Three covers a year are needed for the handheld PC on a soccer robot's back, against knocks from other players; x is measured from the middle, y to the rear and z up. The PC fills x ±75, y 27 to 62 and z 19 to 114, with 1 mm straps round it, and its cradle has side faces at x = ±79 with M2.5 threads at y 42, z 47 and 99. With the cover on, one must reach two keys at x -75, y 49, z 73 and 81 and a charging socket below them at z 64, an angled plug 16 wide hangs under the PC at x 60, from y 32 to 50 and down to z = 9, and the PC's heat must get out.

This is a shallow box, open at the front, printed in ABS on its back face. The sides are 1.2 mm thick and the back 1.8 mm, because the back takes the knocks; it stands 2.2 mm behind the PC and so clears the straps. A 4 mm chamfer runs round the rear edge.

The inside is 0.8 mm wider than the cradle on each side, so it slips on easily. Small bosses fill that gap at the four screws, and the walls do not bow when these are tightened.

One opening in the right flank, 22 x 33 mm, serves both keys and the charging socket. The floor lies at z = 11, above the plug's lower end, so it has an 18 mm wide notch open to the front, and the cover slides on with the plug in place. Twelve slots of 3 x 32 mm let the heat out.

The model, in FreeCAD:

```python
"""Back cover."""

import math
import FreeCAD as App
import Part
from FreeCAD import Vector

THIN = 1.5  # sheet of the cradle
M2, M25, M3 = 2, 2.5, 3
FREE = {M2: 2.2, M25: 2.7, M3: 3.2}  # clearance holes


class PC:
    port = (60, 46)
    panel = 49
    keys = (81, 73)
    jack = 64


class CRADLE:
    half = 77.5
    wing_screws = [(42, 47), (42, 99)]


USB_ELBOW = (16, 18, 10)
SHELL = 1.2


class BACK:
    half = CRADLE.half + THIN + 0.8 + SHELL
    front = 26
    rear = 66
    foot = 11
    top = 119
    corner = 8
    edge = 4
    wall = 1.8


X, Y, Z = Vector(1, 0, 0), Vector(0, 1, 0), Vector(0, 0, 1)


def block(low, high, axis, radius):
    """A box between two corners, with its edges along the axis rounded."""
    size = high - low
    box = Part.makeBox(size.x, size.y, size.z, low)
    edges = [e for e in box.Edges if abs(e.tangentAt(e.FirstParameter).dot(axis)) > 0.99]
    return box.makeFillet(radius, edges)


def tray(inset, edge):
    """The cover's outline, moved in by inset, with its rear edges chamfered."""
    b = BACK
    rear = b.rear - inset
    body = block(
        Vector(inset - b.half, b.front, b.foot + inset),
        Vector(b.half - inset, rear, b.top - inset),
        Y,
        b.corner - inset,
    )
    return body.makeChamfer(edge, [e for e in body.Edges if e.CenterOfMass.y > rear - 0.01])


def pegs(x, points, diameter, length):
    """Cylinders along x, from the plane at x."""
    return [Part.makeCylinder(diameter / 2, abs(length), Vector(x, y, z), X * math.copysign(1, length))
            for y, z in points]


def slot(x, y, z, length, width, depth):
    """An upright slot, from the plane at y towards the front."""
    r = width / 2
    h = length / 2 - r
    outline = Part.Wire([
        Part.LineSegment(Vector(x + r, y, z - h), Vector(x + r, y, z + h)).toShape(),
        Part.Arc(Vector(x + r, y, z + h), Vector(x, y, z + h + r), Vector(x - r, y, z + h)).toShape(),
        Part.LineSegment(Vector(x - r, y, z + h), Vector(x - r, y, z - h)).toShape(),
        Part.Arc(Vector(x - r, y, z - h), Vector(x, y, z - h - r), Vector(x + r, y, z - h)).toShape(),
    ])
    return Part.Face(outline).extrude(Vector(0, -depth, 0))


b = BACK

# the back is thicker than the sides, against knocks
back = block(
    Vector(b.edge - b.half, b.rear - b.wall, b.foot + b.edge),
    Vector(b.half - b.edge, b.rear, b.top - b.edge),
    Y,
    b.corner - b.edge,
)
# the sloped walls are SHELL thick too, so the chamfer inside is smaller
cavity = tray(SHELL, b.edge - SHELL * (2 - math.sqrt(2))).cut(back)
cover = tray(0, b.edge).cut(cavity)

bosses, cuts = [], []
for s in (-1, 1):
    bosses += pegs(s * (CRADLE.half + THIN), CRADLE.wing_screws, 8, s * 1.5)
    cuts += pegs(s * b.half, CRADLE.wing_screws, FREE[M25], -s * 5)
cover = cover.multiFuse(bosses).removeSplitter()

# vents for the PC
for i in range(6):
    for j in range(2):
        cuts.append(slot((i - 2.5) * 8, b.rear, (b.foot + b.top) / 2 + (j - 0.5) * 42, 32, 3, b.wall))

# a finger reaches the PC's keys, and the charger its socket
cuts.append(block(
    Vector(-b.half, PC.panel - 11, PC.jack - 8),
    Vector(-b.half + SHELL, PC.panel + 11, PC.keys[0] + 8),
    X,
    5,
))

# for the angled plug under the PC
cuts.append(block(
    Vector(PC.port[0] - USB_ELBOW[0] / 2 - 1, 0, b.foot),
    Vector(PC.port[0] + USB_ELBOW[0] / 2 + 1, PC.port[1] + 6, b.foot + SHELL),
    Z,
    3,
))

result = cover.cut(cuts)
Part.show(result)
```
